Grit from a grinding process must not fall into the middle of a three-jaw gripper, where a wedge moves the jaws. This part closes the opening between them.

- Seat: a round recess in the gripper's face, 44 mm across and 2 deep, with three M3 threads at 17 mm radius, at 60, 180 and 300°. Nothing may stand above the face.
- Jaws at 0, 120 and 240°, 11.92 wide. Each has a low inner part, 2.3 below the face, and a raised part that stands above the face. The raised part starts at 24 mm radius when open and 14.5 when closed.
- The wedge's top comes to 2.3 below the face.
- No load except grit and wiping; oil and damp are present.
- Annual quantity: 50.

A flat disc is enough, provided the jaws can pass both under it and through it. It is laser-cut from 2 mm stainless 304 sheet, which fills the recess and needs no coating that grit could wear off. Such sheet may be some hundredths over size, and the cap would then stand above the face, so the sheet must be measured before cutting and be no thicker than the recess is deep.

The 2 mm thickness leaves 0.3 mm above the jaws' low parts and the wedge. The outside is 43.6 mm, 0.2 clear all round.

Three notches, 12.6 wide and open to the rim, start at 14 mm radius. The raised part of a closed jaw comes to 14.5, so 0.5 mm stays free, with 0.34 mm on each side. Cutting the notches no deeper keeps as much as possible of the middle covered. When the jaws are open, the notches stay uncovered, mostly over the jaws' low parts.

The lobes between the notches carry the M3 screws, countersunk at 90° to 5.8 mm so that the heads lie below the face.

The model, in FreeCAD:

```python
"""Centre cap. Its rear face, on the recess's floor, is at z = 0, and the gripper's face is at z = 2."""

import math
import FreeCAD as App
import Part
from FreeCAD import Vector

CLEAR = {3: 3.4, 4: 4.5, 5: 5.5, 6: 6.6, 8: 9, 10: 11}
JAW_ANGLES = (0, 120, 240)
BOLT_ANGLES = (60, 180, 300)
CAP_D, CAP_THICK, CAP_PLAY = 44, 2, 0.4
CAP_SCREW_R = 17
CAP_SINK_D = 5.8
NOTCH_R, NOTCH_WIDTH = 14, 12.6


def polar(r, angle):
    return r * math.cos(math.radians(angle)), r * math.sin(math.radians(angle))


cap = Part.makeCylinder((CAP_D - CAP_PLAY) / 2, CAP_THICK)

notch = Part.makeBox(CAP_D, NOTCH_WIDTH, CAP_THICK, Vector(NOTCH_R, -NOTCH_WIDTH / 2, 0))
for angle in JAW_ANGLES:
    cap = cap.cut(notch.rotated(Vector(0, 0, 0), Vector(0, 0, 1), angle))

# 90 degree countersinks: the cone is as deep as its radius
sink_r = CAP_SINK_D / 2
for angle in BOLT_ANGLES:
    x, y = polar(CAP_SCREW_R, angle)
    cap = cap.cut(Part.makeCylinder(CLEAR[3] / 2, CAP_THICK, Vector(x, y, 0)))
    cap = cap.cut(Part.makeCone(0, sink_r, sink_r, Vector(x, y, CAP_THICK - sink_r)))

result = cap.removeSplitter()
Part.show(result)
```
